This nut drives a stage's carriage along a lead screw and must stay free of play as it wears. z = 0 is its face toward the motor.

- Screw: 1/4-16 Acme, four starts, right-handed, lead 6.35, crest 6.35, root 4.3, flanks 14.5°.
- Carriage: three M3 screws on a 24 mm circle; it stops rotation.
- Spring: 15 outside, 13.2 inside, 9 N, from z = 9 to 18.
- The spring pushes a collar away from the motor. Its bore is 9.6, then a 30° cone of radius 4.8 at z = 19.86, then a ledge at z = 20.2. Beyond is a 12.4 mm room to z = 23.7. The collar may advance 1 mm and must then be stopped. It is snapped on before the screw is in.
- Thrust: 37 N at 423 mm/s for 25% of the time, 110 N peak, greased.
- 5,000 a year.

The collar can squeeze the nut, so I let the thread itself close. Three slits, 3 wide from z = 9.5, divide the stem into fingers. Their 30° ramps meet the collar's cone, and hooks 12 across stop it after 1 mm.

The thread's bore is 5.2 and its root 7.3. The fingers can close 0.45 before they touch the screw's root, which takes up 0.116 on each flank: 0.03 of play, the rest wear.

The stem is 9.3 across. Beside the slits about 17 mm² is left, so even the full 110 N makes only 6.5 MPa.

A PTFE-filled grade of acetal slides well on steel. The blank is moulded, then threaded and slit, which avoids an unscrewing core. The flange is 4 thick, a triangle cut from a 33 circle, whose corners carry the three 3.5 holes. Pockets core out the hub.

The model, in build123d:

```python
"""Nut body."""

import math
from build123d import *

SHUT_OFF = 3  # the lean of edges along which a mould's halves shut on each other
DRAFT = 0.6  # of slender moulded walls
SCREW_D = 6.35
LEAD, STARTS, FLANK = 6.35, 4, 14.5
PITCH = LEAD / STARTS
PITCH_R = (SCREW_D - PITCH / 2) / 2
FLANGE_D, FLANGE_FLAT, FLANGE_T = 33, 10.5, 4
FLANGE_CIRCLE, FLANGE_HOLE, FLANGE_CORNER = 24, 3.5, 1
NUT_D = 16
NUT_L = 25
NUT_HUB_L = 5
HUB_BLEND = 1
NUT_BORE, NUT_ROOT_D, FLANK_PLAY = 5.2, 7.3, 0.03
FINGERS, STEM_D, SLIT_W, SLIT_Z, SLIT_R, FINGER_TIP = 3, 9.3, 3, 9.5, 0.5, 23.2
RAMP_Z, RAMP_TOP, RAMP_ANGLE = 19.6, 21.2, 30  # well over acetal's friction angle, so the collar can't wedge
LUG_RELIEF_R, LUG_RELIEF_ARC, LUG_RELIEF_Z = 6, 52, 19  # it leaves ramp and hook as a lug in the middle of each finger
HOOK_D = 12
HOOK_L = 0.5
NUT_POCKET_R, NUT_POCKET_W, NUT_POCKET_ARC, NUT_POCKET_DEPTH = 5.6, 1.8, 75, 7  # they core the hub out
NUT_PIN_D, NUT_MOUTH = 5, 7.2  # the bore as moulded, and the thread's lead-in
SHELL_DRAFT = 1
SPRING_Z = FLANGE_T + NUT_HUB_L


def tan(degrees):
    return math.tan(math.radians(degrees))


def turned(points, fillets=None):
    """The solid of revolution of an (r, z) outline; fillets gives radii by the index of a point."""
    with BuildPart() as solid:
        with BuildSketch(Plane.XZ) as outline:
            Polygon(*points, align=None)
            for index, radius in (fillets or {}).items():
                fillet(outline.vertices().sort_by_distance(points[index])[0], radius)
        revolve(axis=Axis.Z)
    return solid.part


def drafted(sketch, z_from, z_to, angle, steep=()):
    """A sketch at z_from, narrowing by the draft angle on its way to z_to; sides that look a way listed in steep lean by the shut-off angle."""
    is_steep = lambda face: any(face.normal_at().dot(Vector(way)) > 0.7 for way in steep)
    with BuildPart() as solid:
        extrude(Pos(0, 0, z_from) * sketch, amount=abs(z_to - z_from), dir=(0, 0, math.copysign(1, z_to - z_from)))
        neutral = Plane((0, 0, z_from), z_dir=(0, 0, z_to - z_from))
        draft([face for face in solid.faces() if abs(face.normal_at().Z) < 0.5 and not is_steep(face)], neutral, angle)
        if steep:
            draft(solid.faces().filter_by(is_steep), neutral, SHUT_OFF)
    return solid.part


def peg(radius, z_from, z_to, angle):
    """A round boss or core pin that narrows from z_from to z_to."""
    return turned([(0, z_from), (radius, z_from), (radius - abs(z_to - z_from) * tan(angle), z_to), (0, z_to)])


def groove_width(radius):
    """Of the screw's thread, along the axis."""
    return PITCH / 2 + 2 * (radius - PITCH_R) * tan(FLANK)


def nut_groove_width(radius):
    return PITCH - groove_width(radius) + 2 * FLANK_PLAY


def groove_turn(inner, outer, width):
    """One turn of a thread's groove, which starts at +x on z = 0."""
    with BuildSketch(Plane.XZ) as section:
        Polygon((inner, -width(inner) / 2), (outer, -width(outer) / 2), (outer, width(outer) / 2), (inner, width(inner) / 2), align=None)
    return Solid.sweep(section.sketch.face(), Edge.make_helix(LEAD, LEAD, inner), is_frenet=True)


def groove_starts(z_from, z_to):
    return [(0, 0, k * PITCH) for k in range(math.floor((z_from - LEAD) / PITCH), math.ceil(z_to / PITCH) + 1)]


def finger_slit():
    # the slit at -x, and the relief of the ramps and hooks beside it
    with BuildPart() as slit:
        with Locations((0, 0, SLIT_Z)):
            Box(NUT_D / 2, SLIT_W, NUT_L, align=(Align.MAX, Align.CENTER, Align.MIN))
        fillet(slit.edges().filter_by(Axis.X).group_by(Axis.Z)[0], SLIT_R)
    with BuildPart() as relief:
        with BuildSketch(Plane.XY.offset(LUG_RELIEF_Z)):
            with BuildLine(mode=Mode.PRIVATE) as middle:
                CenterArc((0, 0), LUG_RELIEF_R, 180 - LUG_RELIEF_ARC / 2, LUG_RELIEF_ARC)
            SlotArc(middle.edge(), SLIT_W)
        extrude(amount=NUT_L - LUG_RELIEF_Z)
        fillet(relief.faces().sort_by(Axis.Z)[0].edges(), SLIT_R)
        add(slit.part)
    return relief.part


def ramp_radius(z):
    return STEM_D / 2 + (z - RAMP_Z) * tan(RAMP_ANGLE)


def finger_profile():
    """Stem, ramp, hook and lead-in."""
    stem, hook = STEM_D / 2, HOOK_D / 2
    return [(stem, SPRING_Z), (stem, RAMP_Z), (ramp_radius(RAMP_TOP), RAMP_TOP), (hook, RAMP_TOP), (hook, RAMP_TOP + HOOK_L), (stem, FINGER_TIP), (0, FINGER_TIP)]


def nut_core_pin():
    return peg(NUT_PIN_D / 2, 0, FINGER_TIP, DRAFT)


def nut_pocket():
    with BuildSketch() as plan:
        with BuildLine(mode=Mode.PRIVATE) as middle:
            CenterArc((0, 0), NUT_POCKET_R, -NUT_POCKET_ARC / 2, NUT_POCKET_ARC)
        SlotArc(middle.edge(), NUT_POCKET_W)
    return drafted(plan.sketch, 0, NUT_POCKET_DEPTH, SHELL_DRAFT)


def nut_moulding():
    """Flange, hub, and the stem with its ramp and hook; z = 0 is the flange's face toward the motor."""
    hub = NUT_D / 2
    with BuildSketch() as flange:
        Circle(FLANGE_D / 2)
        RegularPolygon(FLANGE_FLAT, 3, major_radius=False, mode=Mode.INTERSECT)
        fillet(flange.vertices(), FLANGE_CORNER)
    with BuildPart() as nut:
        add(drafted(flange.sketch, FLANGE_T, 0, SHELL_DRAFT))
        add(turned([(0, 1), (hub + 1.5, 1), (hub + 1.5, FLANGE_T), (hub, FLANGE_T), (hub - NUT_HUB_L * tan(DRAFT), SPRING_Z), *finger_profile()], {3: HUB_BLEND, 5: 0.4}))
        add(nut_core_pin(), mode=Mode.SUBTRACT)
        with PolarLocations(FLANGE_CIRCLE / 2, 3):  # for the carriage's M3 screws
            add(peg(FLANGE_HOLE / 2, 0, FLANGE_T, DRAFT), mode=Mode.SUBTRACT)
        with PolarLocations(0, FINGERS):
            add(nut_pocket(), mode=Mode.SUBTRACT)
    return nut.part


bore = NUT_BORE / 2
with BuildPart() as nut:  # the moulding is threaded and then slit into fingers, for want of an unscrewing core
    add(nut_moulding())
    add(turned([(0, 0), (NUT_MOUTH / 2, 0), (bore, NUT_MOUTH / 2 - bore), (bore, FINGER_TIP), (0, FINGER_TIP)]), mode=Mode.SUBTRACT)
    with PolarLocations(0, FINGERS):
        add(finger_slit(), mode=Mode.SUBTRACT)
    with Locations(groove_starts(0, FINGER_TIP)):
        add(groove_turn(bore - 0.2, NUT_ROOT_D / 2, nut_groove_width), mode=Mode.SUBTRACT, clean=False)

result = nut.part
```
